This gear drives the worm shaft in a toy-sized crawler's gearbox. It has to go on and come off by hand from the free end of the shaft.

Datum: the axis of the shaft's cross pin; z outward along the shaft.
- Shaft 2 mm across, ending at z 1.1.
- Coiled pin 1 × 6 mm, pressed through the shaft; its free ends spring out to about 1.1 mm.
- The gearbox wall stands at z −1.5 within 3.4 mm of the shaft's axis, and at −1.1 further out.
- Driven by an 18-tooth pinion of module 0.4 and 20°, 8.8 mm away, with teeth from z −0.9 to 4.0. Ratio 26:18.
- A larger wheel on the pinion's shaft sweeps past at z 4.0.
- Torque 20 mN m at peak, about 3,900 rpm; greased.

We need 20,000 a year.

The gear needs a drive and a catch in very little length, so the cross pin does both. The hub's slot has a 0.96 mm throat that opens for the pin's ends and closes behind them in a 1.1 mm seat. A flare, 1.4 mm wide at the hub's end, guides the pin in. The hub must spread without cracking, which is why the gear is moulded in unfilled nylon.

The 6 mm hub is as wide as the pin is long and stops 0.2 mm short of the wall. The 26 teeth are 2.5 mm wide and end at z 3.6, which is 0.4 mm clear of the large wheel.

At 20 mN m a tooth carries 20 / 5.2 = 3.8 N, or 3.8 / (2.5 × 0.4 × 0.35) = 11 MPa at its root. The gate sits in a 0.3 mm dimple, so its stub cannot stand proud towards that wheel.

CAD program (FreeCAD, mm):

```python
"""Transfer gear."""

import math
import FreeCAD as App
import Part
from FreeCAD import Vector

PIN_SINK = 1.5
PIN_SEAT, PIN_CLIP = 1.1, 0.96  # seat and throat of a clip for the free ends of an ISO 8750 coiled pin
MODULE, BACKLASH = 0.4, 0.05
WORM_BOSS = 6.1
WORM_PIN = 7.6
JOURNAL_D = 2
MOULDED_BORE = JOURNAL_D + 0.05
CUP_D = 6
TRANSFER_TEETH = 26
TRANSFER_Y = 8.7
TRANSFER_W = 2.5
GATE_R, GATE_DIMPLE = 3.2, (1.6, 0.3)  # the gate's distance from the axis, on the toothed disc's outer face; its dimple's diameter and depth


def polar(radius, angle):
    return Vector(radius * math.cos(math.radians(angle)), radius * math.sin(math.radians(angle)), 0)


def gear_outline(teeth):
    """Involute teeth of 20 degrees; the first points along +x."""
    pitch, pressure = MODULE * teeth / 2, math.radians(20)
    base, tip, root = pitch * math.cos(pressure), pitch + MODULE, pitch - MODULE * 1.25

    def half(r):
        roll = math.acos(min(base / r, 1))
        return math.degrees(math.pi / 2 / teeth - BACKLASH / 2 / pitch + math.tan(pressure) - pressure - math.tan(roll) + roll)

    start = max(base, root)
    middle, step = (start + tip) / 2, 360 / teeth
    edges = []
    for k in range(teeth):
        a = k * step
        if root < base:
            edges.append(Part.LineSegment(polar(root, a - half(base)), polar(base, a - half(base))).toShape())
        edges.append(Part.Arc(polar(start, a - half(start)), polar(middle, a - half(middle)), polar(tip, a - half(tip))).toShape())
        edges.append(Part.Arc(polar(tip, a - half(tip)), polar(tip, a), polar(tip, a + half(tip))).toShape())
        edges.append(Part.Arc(polar(tip, a + half(tip)), polar(middle, a + half(middle)), polar(start, a + half(start))).toShape())
        if root < base:
            edges.append(Part.LineSegment(polar(base, a + half(base)), polar(root, a + half(base))).toShape())
        edges.append(Part.Arc(polar(root, a + half(start)), polar(root, a + step / 2), polar(root, a + step - half(start))).toShape())
    return Part.Face(Part.Wire(edges))


def pin_slot():
    """The pin's round seat, open downwards through the clip's throat."""
    x, seat, clip, sink = -CUP_D, PIN_SEAT / 2, PIN_CLIP / 2, PIN_SINK / 2
    z = -math.sqrt(seat**2 - clip**2)  # where the throat meets the seat
    left, right = Vector(x, -clip, z), Vector(x, clip, z)
    arc = Part.Arc(left, Vector(x, 0, seat), right).toShape()
    throat = Part.makePolygon([
        right,
        Vector(x, clip, -0.5),
        Vector(x, sink, -1.5),
        Vector(x, -sink, -1.5),
        Vector(x, -clip, -0.5),
        left,
    ])
    return Part.Face(Part.Wire([arc] + throat.Edges)).extrude(Vector(2 * CUP_D, 0, 0))


def cut_gate_dimple(gear, face):
    """The gate's stub stays below the gear's face."""
    diameter, depth = GATE_DIMPLE
    return gear.cut(Part.makeCylinder(diameter / 2, depth, Vector(0, GATE_R, face - depth)))


def make_transfer_gear():
    """z = 0 is the axis of the worm's cross pin, over which its slotted hub snaps."""
    bottom = TRANSFER_Y - WORM_PIN
    hub = TRANSFER_Y - WORM_BOSS - 0.2
    gear = gear_outline(TRANSFER_TEETH).extrude(Vector(0, 0, TRANSFER_W))
    gear.translate(Vector(0, 0, bottom))
    gear = gear.fuse(Part.makeCylinder(CUP_D / 2, hub, Vector(0, 0, bottom - hub))).removeSplitter()
    gear = gear.cut(Part.makeCylinder(MOULDED_BORE / 2, hub + TRANSFER_W + 2, Vector(0, 0, bottom - hub - 1)))
    gear = gear.cut(pin_slot())
    return cut_gate_dimple(gear, bottom + TRANSFER_W)


result = make_transfer_gear()
Part.show(result)
```
